An exoskeleton's right shoe needs a midsole that cushions the wearer and beds the plate which ties the shoe to the leg. Positions are from the ankle axis, heights from the ground.

- Upper, above: its flat underside is 20 mm up, from 65 mm behind to 209 mm ahead, 74 mm wide at the heel and 96 mm at the ball. Its 2 mm cloth stands round that, and its toe lies 12 mm inward of the heel's middle.
- Tread, below: 4 mm of rubber, bonded on.
- Steel plate: 3 mm thick, from 38 mm behind to 46 mm ahead, right across the shoe. Its top is level with the upper's underside.
- Ball sensor: a film 18 mm across and 0.5 mm thick, 130 mm ahead, 5 mm inward of the heel's middle, flush with the top.
- The 1 mm leads of this sensor and of one at the heel leave on the outer side, 44 mm behind.
- The foot must roll off at toe and heel.
- Load: 900 N on one foot.
- Wet ground. 100 a year.

Spread over roughly 15,500 mm² of flat sole, 900 N is only 0.06 MPa. As the foot rolls off, the ball alone bears it: on about 100 mm by 50 mm that is 0.18 MPa. Firm closed-cell EVA, about 55 Asker C, bears that and soaks up no water, so a foam body carries the wearer. It is pressed in a two-part mould, which gives the rockers and all the recesses in one step. The sides flare by 0.8 mm over the midsole's height, so the sole comes out of the mould.

It is 16 mm thick over the tread and stands 5 mm out round the upper's underside. The upper's cloth takes 2 mm of that, which leaves an edge of 3 mm for cement. At the toe the underside rises from about 125 mm ahead, and at the heel from about 48 mm behind, so the foot rolls instead of tipping.

The plate lies in a recess 85 mm long and 3 mm deep, open at both sides, because the plate's flanges turn up there. A 19 mm pocket, 0.5 mm deep, keeps the ball sensor flush. The leads run in a groove 4 mm wide and 5 mm deep. That takes them 2 mm below the plate's bed, so the plate doesn't pinch them on their way to the outer side.

Left open, the groove's mouth, 4 mm by 5 mm, and the 0.5 mm gaps at the plate's two ends would lead water from wet ground to the sensors. So once the plate and the leads are in, and before the upper goes on, flexible polyurethane sealant fills the outer 15 mm of the groove, all round each lead, and both gaps from side to side, flush with the top. The plate is cemented down over its whole bed, or water would creep under it into the groove. The foam is primed first, because neither cement nor sealant holds well on bare EVA.

The model, in build123d:

```python
"""Right sole. x runs to the rear from the ankle axis, y outward, z up from the ground; the heel's middle is at y = -54.

The left sole is drawn first, with y inward, and then mirrored.
"""

from functools import cache
from build123d import *

STIRRUP_T = 3
STIRRUP_F0 = -38
STIRRUP_F1 = 46
SHOE_Y = 54
SOLE_T = 20
WELT = 5
LAST = [(16, 65, -209, 37, 48, 12), (30, 66, -207, 37, 47, 12), (43, 66, -198, 36, 45, 11), (54, 65, -172, 35, 43, 9),
        (64, 63, -134, 34, 39, 6), (75, 61, -96, 32, 35, 3), (90, 59, -54, 30, 30, 0)]  # height, heel, toe, half widths, sway
TREAD_T = 4
LOAD_CELL_D, LOAD_CELL_T = 18, 0.5
BALL_CELL = (-130, SHOE_Y + 5, SOLE_T - LOAD_CELL_T)
LOW = (Align.CENTER, Align.CENTER, Align.MIN)


def boss(d, z0, z1, spots=((0, 0),), mode=Mode.ADD, plane=Plane.XY):
    with Locations(*[plane.location * Pos(x, y, min(z0, z1)) for x, y in spots]):
        Cylinder(d / 2, abs(z1 - z0), align=LOW, mode=mode)


def hole(d, z0, z1, spots=((0, 0),), plane=Plane.XY):
    boss(d, z0, z1, spots, Mode.SUBTRACT, plane)


def block(xs, ys, zs, mode=Mode.ADD):
    with Locations(tuple((a + b) / 2 for a, b in (xs, ys, zs))):
        Box(*(abs(b - a) for a, b in (xs, ys, zs)), mode=mode)


def rounded(corners, plane=Plane.XY):
    """A polygon of (x, y) or (x, y, radius) corners."""
    spots = [c[:2] for c in corners]
    if sum(a[0] * b[1] - b[0] * a[1] for a, b in zip(spots, spots[1:] + spots[:1])) < 0:
        spots.reverse()
    with BuildSketch(plane) as outline:
        Polygon(*spots, align=None)
        for x, y, *r in corners:
            if r and r[0]:
                fillet(outline.vertices().sort_by_distance((x, y, 0))[0], r[0])
    return outline.sketch


STIRRUP_Z0 = SOLE_T - STIRRUP_T


def footprint(z, heel, toe, heel_half, ball_half, sway, grow=0.0, seam="heel"):
    heel, toe, heel_half, ball_half = heel + grow, toe - grow, heel_half + grow, ball_half + grow
    stations = [(0, 0, 0), (0.035, 0.62 * heel_half, 0), (0.16, heel_half, 0), (0.42, (2 * heel_half + ball_half) / 3, 0.1),
                (0.68, ball_half, 0.4), (0.9, 0.7 * ball_half, 0.8), (1, 0, 1)]
    edge = lambda s: [Vector(heel + (toe - heel) * k, SHOE_Y + sway * c + s * half, z) for k, half, c in stations]
    points = edge(-1) + edge(1)[-2:0:-1] if seam == "heel" else edge(1)[::-1] + edge(-1)[1:-1]
    return Face(Wire([Edge.make_spline(points, periodic=True, parameters=list(range(13)))]))


LEAD_X = 44  # where the load cells' leads leave the sole


@cache
def plain_sole(lift=0.0):
    """The whole sole with its rocker, or what lies so far above the tread's underside."""
    with BuildPart() as part:
        loft([footprint(0, *LAST[0][1:], grow=WELT - 1), footprint(SOLE_T, *LAST[0][1:], grow=WELT)])
        rocker = [(-225, 12), (-150, 0, 300), (55, 0, 60), (75, 5), (75, -9), (-225, -9)]
        extrude(Pos(0, 0, lift) * rounded(rocker, Plane.XZ), 150, both=True, mode=Mode.SUBTRACT)
    return part.part


@cache
def shoe_sole():
    """The gaps at the plate's ends and the mouth of the leads' groove are filled with sealant once plate and leads are in."""
    with BuildPart() as part:
        add(plain_sole(TREAD_T))
        block((-STIRRUP_F1 - 0.5, -STIRRUP_F0 + 0.5), (0, 120), (STIRRUP_Z0, SOLE_T), Mode.SUBTRACT)
        hole(LOAD_CELL_D + 1, BALL_CELL[2], SOLE_T, [BALL_CELL[:2]])
        block((BALL_CELL[0] + 6, LEAD_X + 2), (SHOE_Y + 1, SHOE_Y + 5), (SOLE_T - 5, SOLE_T), Mode.SUBTRACT)
        block((LEAD_X - 2, LEAD_X + 2), (0, SHOE_Y + 5), (SOLE_T - 5, SOLE_T), Mode.SUBTRACT)
    return part.part


@cache
def make_right_sole():
    return mirror(shoe_sole(), Plane.XZ)


result = make_right_sole()
```
